Under a robot's body, above its all-round lidar slot, this part closes the body from below. Take heights from the floor and positions (x, y) in mm from the robot's centre, y rearward. The lidar's top is at 215 mm. The body's 4 mm frame plate has its underside at 232 mm. The outer shell, 410 x 458 mm, ends at 245 mm, with a recess inside its rim that is 5.9 mm high and leaves 1.7 mm of wall outside. The shell must always seat on its own supports above, never on this part. Posts of 32 mm at (±146, -133) and 35 mm at (±104, 138) pass through. Two floor sensors, 34 x 20 mm with M3 threads 24 mm apart, hang below at (±78, -164), turned 20 degrees outward, with a lead up from the middle. There is no load but their weight. Yearly number: 1,000.

It is a shallow ABS moulding, 3.3 mm thick, drawn straight with no side core. Its underside is at 219 mm, 4 mm above the lidar, and a bevel rises from there to 235 mm.

The rim stops 1.4 mm below the shell. A lip about 1.4 mm thick rises inside the shell's recess to 249 mm, with 1.9 mm of room above it. The seam is closed to view, yet a shell that comes out a little long still seats on its own supports.

Four bosses reach up to the frame plate at 165 mm to the sides and 140 mm to front and rear. Thread-forming screws come down into them, so none shows from below. A cross of ribs, 1.8 mm wide and about 6 mm high, joins the bosses and keeps the floor flat.

The post holes have 0.4 mm of clearance all round. Each sensor has two screw holes and an 11 mm hole for its lead.

CAD program (FreeCAD, mm):

```python
"""Lower tray."""

import math
import FreeCAD as App
import Part
from FreeCAD import Vector

CLEAR = {3: 3.4, 4: 4.5, 5: 5.5, 6: 6.6}  # ISO 273 medium


def two(x, y):
    return [(-x, y), (x, y)]


def spots(places, points):
    """Where the points of a piece fall in plan, for each of its places."""
    return [tuple(place.multVec(Vector(x, y, 0)))[:2] for place in places for x, y in points]


base_plan = (219, 243, 140, 120, 650, 450)
wall = 3
posts = two(146, -133) + two(104, 138)
slot_post_size = (32, 16, 12)  # outside, bore and the screws' radius
cable_post_size = (35, 18, 13.5)
post_sizes = [slot_post_size] * 2 + [cable_post_size] * 2
tray_z, tray_knee_z, seam_z, seam_gap, seam_inset, tray_bevel = 219, 235, 245, 1.4, 14, 12
lip_height, lip_inset, tray_wall = 4, 1.7, 3.3
tray_screws = two(165, 0) + [(0, -140), (0, 140)]
floor_sensor_places = [
    App.Placement(Vector(way * 78, -164, tray_z), App.Rotation(Vector(0, 0, 1), way * 20)) for way in (-1, 1)
]
floor_sensor_holes = two(12, 0)
body_plate_z = 232


def plan_arcs(plan, inset=0):
    """The +x half of a plan outline, from the front to the rear: (end point, radius, centre) of its five tangent arcs."""
    half_width, half_length, front_r, rear_r, side_r, end_r = (size - inset for size in plan)
    side = Vector(half_width - side_r, 0, 0)
    corners = []
    for way, corner_r in ((-1, front_r), (1, rear_r)):
        end = Vector(0, way * (half_length - end_r), 0)
        span, to_side, to_end = (end - side).Length, side_r - corner_r, end_r - corner_r
        turn = math.degrees(math.acos((span**2 + to_side**2 - to_end**2) / (2 * span * to_side)))
        towards = App.Rotation(Vector(0, 0, 1), way * turn).multVec((end - side).normalize())
        centre = side + towards * to_side
        corners.append((end, centre, end + (centre - end).normalize() * end_r, side + (centre - side).normalize() * side_r))
    (front, front_corner, a, b), (rear, rear_corner, d, c) = corners
    return [
        (a, end_r, front),
        (b, front_r, front_corner),
        (c, side_r, side),
        (d, rear_r, rear_corner),
        (Vector(0, half_length, 0), end_r, rear),
    ]


def plan_wire(inset, z=0):
    """The outline of the base, set in by inset."""
    arcs = plan_arcs(base_plan, inset)
    right = [end for end, _, _ in arcs[:4]]
    points = right + [Vector(-p.x, p.y, 0) for p in reversed(right)]
    rounds = [arcs[k][1:] for k in (1, 2, 3, 4)]
    rounds += [(arcs[k][1], Vector(-arcs[k][2].x, arcs[k][2].y, 0)) for k in (3, 2, 1, 0)]
    up = Vector(0, 0, z)
    edges = []
    for start, end, (radius, centre) in zip(points, points[1:] + points[:1], rounds):
        middle = centre + ((start + end) * 0.5 - centre).normalize() * radius
        edges.append(Part.Arc(start + up, middle + up, end + up).toShape())
    return Part.Wire(edges)


def post_ways():
    return [(x, y, d + 0.8) for (x, y), (d, _, _) in zip(posts, post_sizes)]


def tray_body(depth=0):
    """The solid inside the lower tray's surface, or inside one that lies depth above it."""
    slope = math.atan2(tray_bevel, tray_knee_z - tray_z)
    knee_z, top = tray_knee_z + depth * math.tan(slope / 2), seam_z + lip_height + depth
    floor_z = tray_z + depth
    top_inset = seam_inset + depth - 0.05
    knee_inset = top_inset + (top - knee_z) * math.tan(math.radians(0.6))
    floor_inset = knee_inset + (knee_z - floor_z) * math.tan(slope)
    body = Part.makeLoft(
        [plan_wire(floor_inset, floor_z), plan_wire(knee_inset, knee_z), plan_wire(top_inset, top)], True, True
    )
    return body.makeFillet(4 - depth, [e for e in body.Edges if e.CenterOfMass.z < floor_z + 0.01])


def hole_list(*groups):
    """(x, y, diameter) from pairs of points and a diameter."""
    return [(x, y, d) for points, d in groups for x, y in points]


tray = tray_body().cut(tray_body(tray_wall))

# The lip inside the shell's rim, ribs and bosses
step_z = seam_z - seam_gap
lip = seam_inset + lip_inset + 0.2
rim = Part.Face(plan_wire(0, step_z)).extrude(Vector(0, 0, 10))
core = Part.makeLoft(
    [plan_wire(lip, step_z), plan_wire(lip + 10 * math.tan(math.radians(2)), step_z + 10)], True, True
)
tray = tray.cut(rim.cut(core))

draft = math.tan(math.radians(1))
added = []
for length, width in ((2 * tray_screws[1][0], 1.8), (1.8, 2 * tray_screws[3][1])):
    x, y = length / 2, width / 2
    x2, y2 = x - 6 * draft, y - 6 * draft
    # A wedge narrows along y, so it is stood up on the floor
    rib = Part.makeWedge(-x, 0, -y, -y2, -x2, x, 6, y, y2, x2)
    rib.rotate(Vector(0, 0, 0), Vector(1, 0, 0), 90)
    rib.translate(Vector(0, 0, tray_z + wall))
    added.append(rib)
for x, y in tray_screws:
    added.append(Part.makeCone(3.9, 3.7, body_plate_z - tray_z - wall, Vector(x, y, tray_z + wall)))
tray = tray.multiFuse(added).removeSplitter()

holes = [Part.makeCylinder(1.4, 10.5, Vector(x, y, body_plate_z - 10.5)) for x, y in tray_screws]
pierced = hole_list(
    (spots(floor_sensor_places, floor_sensor_holes), CLEAR[3] + 0.2),
    (spots(floor_sensor_places, [(0, 0)]), 11),
)
for x, y, d in post_ways() + pierced:
    holes.append(Part.makeCone(d / 2, d / 2 - (wall + 1) * draft, wall + 1, Vector(x, y, tray_z)))
tray = tray.cut(holes)

result = tray
Part.show(result)
```
